- Closes the service opening in the back of a robot's turning shoulder housing.
- The housing's face is flat and 104 mm wide. Datum: its lower edge and its centre line.
- Opening: from 20 to 116 mm up, 38 mm to each side, corners R10.
- Six M4 threads, 7 deep: at 10, 68 and 126 mm up, 44 mm to each side.
- Between cover and housing lies a 1 mm nitrile gasket, squeezed to 0.8 mm.
- Dust and splashed coolant must stay out (IP54). No load but the gasket's pressure and a hand.
- Motor cables for 200 V run behind it. It is earthed through its six button-head screws (heads 7.6 mm across), on unpainted seats.
- It comes off for work on the cables behind it. 300 a year.

A flat face and six threads ask for no more than a flat plate. It is laser cut from 2 mm DC01 without bends or tooling, then tumbled to take the edges off for the hand that removes it, and painted against coolant. Round each screw hole the outer face is masked 9 mm across, so that the screw's head sits on bare steel and earths the plate, even 0.25 mm off centre. Grease over the tightened screws keeps coolant off the rim left bare.

The plate is 100 × 130 mm with R6 corners. It laps the opening by 12 mm at the sides and 17 mm at the ends, which gives the gasket a continuous land with the screws in it. At the sides 2 mm of the housing's face stays free, so the edge doesn't overhang.

The screw holes are 4.5 mm, which allows for the tolerance of the tapped pattern. The longest span between screws is 88 mm, across the ends. Whether 2 mm presses the gasket evenly there is to be shown in the splash test.

The part in build123d (millimetres):

```python
"""Turret cover."""

import math
from build123d import *

CLEAR = {3: 3.4, 4: 4.5, 5: 5.5, 6: 6.6, 8: 9, 10: 11}
PANEL = 2
BACK_COVER = (3, 133)
BACK_HALF = 50
BACK_SCREWS = [(s, side * 44) for s in (10, 68, 126) for side in (1, -1)]
CUT = Mode.SUBTRACT


def polar(r, angle, centre=(0, 0)):
    return centre[0] + r * math.cos(math.radians(angle)), centre[1] + r * math.sin(math.radians(angle))


def oblong(x0, x1, y0, y1, r):
    return [(x0 + r, y0 + r, r), (x1 - r, y0 + r, r), (x1 - r, y1 - r, r), (x0 + r, y1 - r, r)]


def outline(circles, inset=0.0, z=0.0):
    """The face inside a line that runs anticlockwise round circles (x, y, r); a negative r is a hollow."""
    circles = [(x, y, r - inset) for x, y, r in circles]
    ways = [math.degrees(math.atan2(b[1] - a[1], b[0] - a[0]) + math.asin((a[2] - b[2]) / math.dist(a[:2], b[:2]))) - 90
            for a, b in zip(circles, circles[1:] + circles[:1])]
    edges = []
    for k, (x, y, r) in enumerate(circles):
        turn = (ways[k] - ways[k - 1]) % 360 - (360 if r < 0 else 0)
        arc = [(*polar(r, ways[k - 1] + turn * t, (x, y)), z) for t in (0, 0.5, 1)]
        after = circles[(k + 1) % len(circles)]
        edges += [Edge.make_three_point_arc(*arc), Edge.make_line(arc[2], (*polar(after[2], ways[k], after), z))]
    return Face(Wire(edges))


BACK_EDGE = oblong(*BACK_COVER, -BACK_HALF, BACK_HALF, 6)
edge = outline(BACK_EDGE)
thick = PANEL
holes = {CLEAR[4]: BACK_SCREWS}
window = None

with BuildPart() as piece:
    with BuildSketch():
        add(edge)
        if window:
            add(window, mode=CUT)
        for d, spots in holes.items():
            with Locations(*spots):
                Circle(d / 2, mode=CUT)
    extrude(amount=thick)

result = piece.part
```
